Two joints of a robot arm are each driven by a servo motor through a spur gear pair. Design one pinion that serves both. Distances are from the motor's flange face, along its shaft.

- Motor shaft: 19 mm diameter, 40 mm long, with a key 6 mm wide, 2.5 mm proud, from 8 to 37 mm. The motor's nose stands 3 mm out of the face.
- Wheels: module 1.25, 20° pressure angle, with 104 teeth at 85 mm centres on one joint and 96 teeth at 80 mm on the other. Both are 14 mm wide, from 46 to 60 mm.
- The pinion goes in with the motor, through a bore of 47 mm, 64 mm deep.
- Torque: up to 14.4 N m, reversing, at up to 3,200 rpm.
- It runs in semi-fluid gear grease.
- Quantity: 1,600 a year.

Both centre distances give the same tooth count: 2 × 85 / 1.25 − 104 = 32, and 2 × 80 / 1.25 − 96 = 32. The tip diameter is 42.5 mm, which passes the 47 mm bore.

The wheels begin beyond the end of the shaft, so the teeth sit on the far end of a long hub. They run from 45 to 61 mm, 1 mm past the wheel on each side. The hub starts at 6 mm, clear of the motor's nose, and grips 34 mm of shaft. At 34 mm diameter it lies below the 36.9 mm tooth root, so the hob runs out freely.

The tooth force is 14.4 / 0.020 = 720 N. Bending is about 720 / (14 × 1.25 × 0.36) = 114 MPa, which is light for case-hardened 16MnCr5. Hardening is there for wear under constant reversal.

The keyway is broached right through. An M5 set screw, a quarter turn from the key, holds the pinion along the shaft. The bore is ground after hardening.

CAD program (CadQuery, mm):

```python
"""Motor pinion; z = 0 is the motor's flange face, and the shaft points to -z."""

import math
import cadquery as cq

LEAD_IN = 0.5
BACKLASH = 0.08


def polar(r, angle):
    return r * math.cos(math.radians(angle)), r * math.sin(math.radians(angle))


def flank(module, teeth, backlash):
    """(radius, half the tooth's angle) up an involute flank of 20 degrees."""
    pitch, pressure = module * teeth / 2, math.radians(20)
    base, root, tip = pitch * math.cos(pressure), pitch - 1.25 * module, pitch + module

    def involute(r):
        a = math.acos(min(base / r, 1))
        return math.tan(a) - a

    half = (module * math.pi / 2 - backlash) / (2 * pitch) + involute(pitch)
    return [(r, math.degrees(half - involute(r))) for r in (root, base, (base + tip) / 2, tip)]


def cut_teeth(blank, module, teeth, z0, z1):
    """Cuts the gaps of a spur gear from its blank; a tooth stands on +x."""
    side, step = flank(module, teeth, BACKLASH), 360 / teeth
    up, down = [polar(r, a) for r, a in side], [polar(r, step - a) for r, a in side]
    mouth = polar(side[-1][0] + module, step / 2)
    cutter = (
        cq.Workplane("XY", origin=(0, 0, z0))
        .moveTo(*up[0])
        .lineTo(*up[1])
        .threePointArc(up[2], up[3])
        .lineTo(*mouth)
        .lineTo(*down[3])
        .threePointArc(down[2], down[1])
        .lineTo(*down[0])
        .close()
        .extrude(z1 - z0)
        .val()
    )
    gaps = [cutter.rotate(cq.Vector(0, 0, 0), cq.Vector(0, 0, 1), step * k) for k in range(teeth)]
    return blank.cut(cq.Compound.makeCompound(gaps))


SHAFT_D = 19
KEY_W, KEY_PROUD = 6, 2.5  # DIN 6885 key on shafts of 17 to 22: h9 in a JS9 keyway, the snug fit that a reversing drive needs
MODULE, TEETH = 1.25, 32
GEAR_Z0, GEAR_Z1 = -61, -45
HUB_D, HUB_TOP = 34, -6
SCREW_D, SCREW_Z = 5, -20

tip_r, hub_r, bore_r = MODULE * (TEETH + 2) / 2, HUB_D / 2, SHAFT_D / 2

# Turned blank with its bore, free corners chamfered
blank = (
    cq.Workplane("XZ")
    .polyline([
        (bore_r + LEAD_IN, GEAR_Z0),
        (tip_r - LEAD_IN, GEAR_Z0),
        (tip_r, GEAR_Z0 + LEAD_IN),
        (tip_r, GEAR_Z1 - LEAD_IN),
        (tip_r - LEAD_IN, GEAR_Z1),
        (hub_r, GEAR_Z1),
        (hub_r, HUB_TOP - LEAD_IN),
        (hub_r - LEAD_IN, HUB_TOP),
        (bore_r + LEAD_IN, HUB_TOP),
        (bore_r, HUB_TOP - LEAD_IN),
        (bore_r, GEAR_Z0 + LEAD_IN),
    ])
    .close()
    .revolve(360, (0, 0), (0, 1))
)

keyway = cq.Workplane("XY", origin=(0, 0, GEAR_Z0)).box(
    bore_r + KEY_PROUD + 0.3, KEY_W, -GEAR_Z0, centered=(False, True, False)
)

# Set screw hole, from outside the hub on +y into the bore
screw_hole = (
    cq.Workplane("XZ", origin=(0, hub_r + 1, SCREW_Z))
    .circle(SCREW_D / 2)
    .extrude(hub_r - bore_r + 2)
)

result = cut_teeth(blank, MODULE, TEETH, GEAR_Z0, GEAR_Z1).cut(keyway).cut(screw_hole)
```
